- The part closes the underside of a four-port transceiver cage and latches each module. Yearly need: 300,000.
- Datum: mouth, board face, centreline; mm. Port middles at ±7.125 and ±21.375; port floor 0.5 up. The board starts 10 back, connectors 38.4 back.
- Module post: triangular, point rearward, 2.65 wide, 2.6 long, 0.65–0.75 high, front edge 2.45–2.65 back. The module floats 0.4 in height. Latch at most 5.1 wide, pressing with 1.5–7 N, holding 90 N, for 100 matings.
- Cage sides: outer faces ±28.625. Catches 1.6 wide at 12 and 22 back stand out 0.43, tips upward at 3.67. Feet up to 1.8 long reach the board at 12, 17, 22 and 27.
- Dividers 0.25 thick at 0, ±14.25: keys 3.6 long at 3.8; shoulders 1.8 long at 12 and 22 (left one), 17 and 27 (others); tabs 0.8 wide at 8.3 and ±1.0 about 25.0 (left one), 23.6 (others).

The latch sets the material. A tongue cut from the sheet saves four springs and their joints, but it must sink about 1.56 under the tallest post. That would bring extra-hard nickel silver to about 775 MPa, past its yield of 720 MPa. I choose copper beryllium C17200, 0.25 thick, age-hardened after forming to a yield of over 1000 MPa, and let the sheet behind the root flex as well. Its elastic modulus is 131 GPa against 125, so I estimate 775 x 131 / 125 = 812 MPa at full travel; lasting set must be tested.

Each tongue is 5.05 wide, with its root 8.6 back. It rises 9.5° to a crest 0.91 above the floor, then turns down to 0.02 below it, where a post without a sloped lead would catch. By my estimate a module at the roof gets (0.91 - 0.4) x 3.35 N/mm = 1.7 N, and one on the floor about 3 N, both within 1.5–7 N. A ramp of 8° would bring the crest to only 0.77 and give 1.2 N at the roof, 0.3 N short of the least force. The triangular hole starts 2.4 back. Its two legs carry 90 / (2 x 0.86 x 0.25) = 209 MPa.

Slots 2.05 long fit closely round the dividers' shoulders and pass the pull on. Four ears with flared tips snap over the catches; their windows run down through the fold, so the side's feet can pass. A progressive die makes it all from quarter-hard strip, and the floor is then aged for 2 hours at 315 °C. Ageing shrinks it by about 0.2%, or 0.11 across the sides, so the die is cut larger to suit. Any welding to the floor needs extraction, as beryllium fume harms the lungs.

CAD program (FreeCAD, mm):

```python
"""Floor."""

from math import copysign, cos, radians, sin, tan
import FreeCAD as App
import Part
from FreeCAD import Vector

T, R = 0.25, 0.3  # copper beryllium strip, aged after forming; inside radius of its folds
PORT_W = 14.0
PITCH = PORT_W + T
PORTS = [(i - 1.5) * PITCH for i in range(4)]
SIDE = 2 * PITCH + T / 2  # outer face of a side wall
SILL = 0.5  # top face of the floor, over the board
SLIP, RELIEF, NECK = 0.02, 0.4, 0.15  # gap under a lap; width of a bend relief, its depth past the bend
LAP_ROOT = SIDE + SLIP - R - NECK  # where a tab starts that laps over a side wall
SLOT_W, FOLD_SLOT_W, WIDE_SLOT_W, SLOT_PLAY = 0.35, 0.45, 0.75, 0.4  # the wider slots have room for a tab's bend
SMALL_R, TIP_R = 0.2, 0.5  # corners of ears, notches and tab slots, of tongues
SHOULDER_W = 1.8
PIN_SLOT_L = SHOULDER_W + 0.25  # close: the shoulders take the pull on a latch from the floor
PINS_A = [-17, -27, -37, -47]
PINS_B = [-12, -22, -32, -40.3, -44.7]
EARS, EAR_W, WINDOW_W = PINS_B[:2], 4.0, 2.3
EAR = [(NECK, 90, R), (3.8, -35, R), (0.5, 0, 0)]
CATCH, CATCH_Z = dict(w=1.6, l=1.4, rise=18), 3.0
WINDOW_Z = CATCH_Z + CATCH["l"] * (cos(radians(CATCH["rise"])) - 0.5) + T / 2 * sin(radians(CATCH["rise"])) + SLIP  # just over the catch's tip
FLOOR_L, NOTCH_R, PIN_NOTCH_W = 30.8, 0.8, 2.7
NOTCH_W, TONGUE_W, RAMP = 6.2, 5.05, 9.5  # the ramp's crest presses a module at the roof with 1.7 N
TONGUE_ROOT, RAMP_X = -8.6, -7.3  # ahead of the host board
TONGUE = [(RAMP_X - TONGUE_ROOT, RAMP, 1.0), (5.4, -56.5, 0.4), (1.0, 0, 0)]
HOLE_X, HOLE_W, HOLE_L, HOLE_R = -2.4, 3.8, 3.5, 0.35  # for the module's post of 2.65 x 2.6, 2.45 to 2.65 behind its stop face, SFF-8432
HOLE_Z = SILL - T / 2 + (HOLE_X - RAMP_X) * tan(radians(RAMP))
DIVIDERS = {"left": (-PITCH, PINS_B, -25.0), "middle": (0, PINS_A, -23.6), "right": (PITCH, PINS_A, -23.6)}
FLOOR_TAB_W = 0.8
FLOOR_TAB_STEP = 1.0
FRONT_TAB_X = -8.3
FLOOR_KEY_X = -3.8
FLOOR_KEY_W = 3.6
X, Y, Z = Vector(1, 0, 0), Vector(0, 1, 0), Vector(0, 0, 1)


def bent(profile, width, start, along, toward, corner=0):
    """A bent strip. Its middle leaves start along one direction, and a positive angle turns it toward the other."""
    across = along.cross(toward)
    origin = start - across * (width / 2)
    # Points (x, y, heading) along the middle: two for a straight, three for a bend
    at, pieces = (0, 0, 0), []
    for straight, angle, radius in profile:
        if straight:
            x, y, a = at
            pieces.append([at, (x + straight * cos(a), y + straight * sin(a), a)])
            at = pieces[-1][-1]
        if angle:
            x, y, a = at
            r = copysign(radius + T / 2, angle)
            turns = [a + radians(angle) / 2, a + radians(angle)]
            pieces.append([at] + [(x + r * (sin(b) - sin(a)), y + r * (cos(a) - cos(b)), b) for b in turns])
            at = pieces[-1][-1]

    def point(place, offset):
        """A point beside the middle of the strip."""
        x, y, a = place
        return origin + along * (x - offset * sin(a)) + toward * (y + offset * cos(a))

    def trace(offset):
        """Draw one side of the strip."""
        edges = []
        for piece in pieces:
            points = [point(place, offset) for place in piece]
            curve = Part.LineSegment(*points) if len(points) == 2 else Part.Arc(*points)
            edges.append(curve.toShape())
        return edges

    first, last = [
        Part.LineSegment(point(place, T / 2), point(place, -T / 2)).toShape() for place in (pieces[0][0], at)
    ]
    outline = Part.Wire(trace(T / 2) + [last] + trace(-T / 2)[::-1] + [first])
    strip = Part.Face(outline).extrude(across * width)
    if corner:
        end = point(at, 0) + across * (width / 2)
        tip = min(strip.Faces, key=lambda f: f.CenterOfMass.distanceToPoint(end))
        strip = strip.makeFillet(corner, sorted(tip.Edges, key=lambda e: e.Length)[:2])
    return strip


def upright(shape):
    """The edges of a shape that run along Z."""
    return [e for e in shape.Edges if abs(e.tangentAt(e.FirstParameter).z) > 0.99]


def opening(x, y, length, width):
    """Cutter for a rectangular opening in the floor."""
    return Part.makeBox(length, width, T, Vector(x - length / 2, y - width / 2, SILL - T))


def rounded(places, length, width):
    """Cutters for rectangular openings with rounded corners."""
    boxes = [opening(x, y, length, width) for x, y in places]
    return [box.makeFillet(SMALL_R, upright(box)) for box in boxes]


def slot(x, y, length, width):
    """Cutter for a slot with round ends."""
    r, z = width / 2, SILL - T
    left, right = x - length / 2 + r, x + length / 2 - r
    outline = [
        Part.LineSegment(Vector(left, y - r, z), Vector(right, y - r, z)),
        Part.Arc(Vector(right, y - r, z), Vector(right + r, y, z), Vector(right, y + r, z)),
        Part.LineSegment(Vector(right, y + r, z), Vector(left, y + r, z)),
        Part.Arc(Vector(left, y + r, z), Vector(left - r, y, z), Vector(left, y - r, z)),
    ]
    return Part.Face(Part.Wire([curve.toShape() for curve in outline])).extrude(Z * T)


middle, gap = SILL - T / 2, (NOTCH_W - TONGUE_W) / 2
floor = opening(-FLOOR_L / 2, 0, FLOOR_L, 2 * SIDE)

# Room for the tongues, between slots with round ends
slot_x = TONGUE_ROOT + gap / 2
slot_ends = [(slot_x, y + side * (TONGUE_W + gap) / 2) for y in PORTS for side in (-1, 1)]
floor = floor.cut([opening(slot_x / 2, y, -slot_x, NOTCH_W) for y in PORTS])
floor = floor.cut([Part.makeCylinder(gap / 2, T, Vector(x, y, SILL - T)) for x, y in slot_ends])
floor = floor.makeFillet(
    NOTCH_R,
    [e for e in upright(floor) if abs(e.CenterOfMass.x) < 0.01 and abs(e.CenterOfMass.y) < SIDE - 1],
)

# Notches at the ears and at the side walls' pins
for places, width in ((EARS, EAR_W + 2 * RELIEF), (PINS_A[:2], PIN_NOTCH_W)):
    floor = floor.cut(rounded([(x, y) for x in places for y in (-SIDE, SIDE)], width, 2 * (SIDE - LAP_ROOT)))

# Slots for the dividers' pins, keys and tabs
for y, pins, tabs in DIVIDERS.values():
    cutters = [slot(x, y, PIN_SLOT_L, SLOT_W) for x in pins[:2]]
    cutters.append(slot(FLOOR_KEY_X, y, FLOOR_KEY_W + SLOT_PLAY, SLOT_W))
    for x, length, width in ((tabs, FLOOR_TAB_W + 2 * FLOOR_TAB_STEP, WIDE_SLOT_W), (FRONT_TAB_X, FLOOR_TAB_W, FOLD_SLOT_W)):
        cutters += rounded([(x, y)], length + SLOT_PLAY, width)
    floor = floor.cut(cutters)

# Latch tongues
corners = [Vector(0, -HOLE_W / 2, -T), Vector(0, HOLE_W / 2, -T), Vector(-HOLE_L, 0, -T), Vector(0, -HOLE_W / 2, -T)]
hole = Part.Face(Part.makePolygon(corners)).extrude(Z * (2 * T))
hole = hole.makeFillet(HOLE_R, upright(hole))
hole.Placement = App.Placement(Vector(HOLE_X, 0, HOLE_Z), App.Rotation(Y, -RAMP))
tongue = bent(TONGUE, TONGUE_W, Vector(TONGUE_ROOT, 0, middle), X, Z, corner=TIP_R).cut(hole)
tabs = [tongue.translated(Vector(0, y, 0)) for y in PORTS]

# Ears with windows and flared tips
for side in (-1, 1):
    window = Part.makeBox(WINDOW_W, 2, WINDOW_Z, Vector(-WINDOW_W / 2, side * (LAP_ROOT + 1) - 1, 0))
    ear = bent(EAR, EAR_W, Vector(0, side * LAP_ROOT, middle), Y * side, Z, corner=SMALL_R).cut(window)
    tabs += [ear.translated(Vector(x, 0, 0)) for x in EARS]

result = floor.multiFuse(tabs).removeSplitter()
Part.show(result)
```
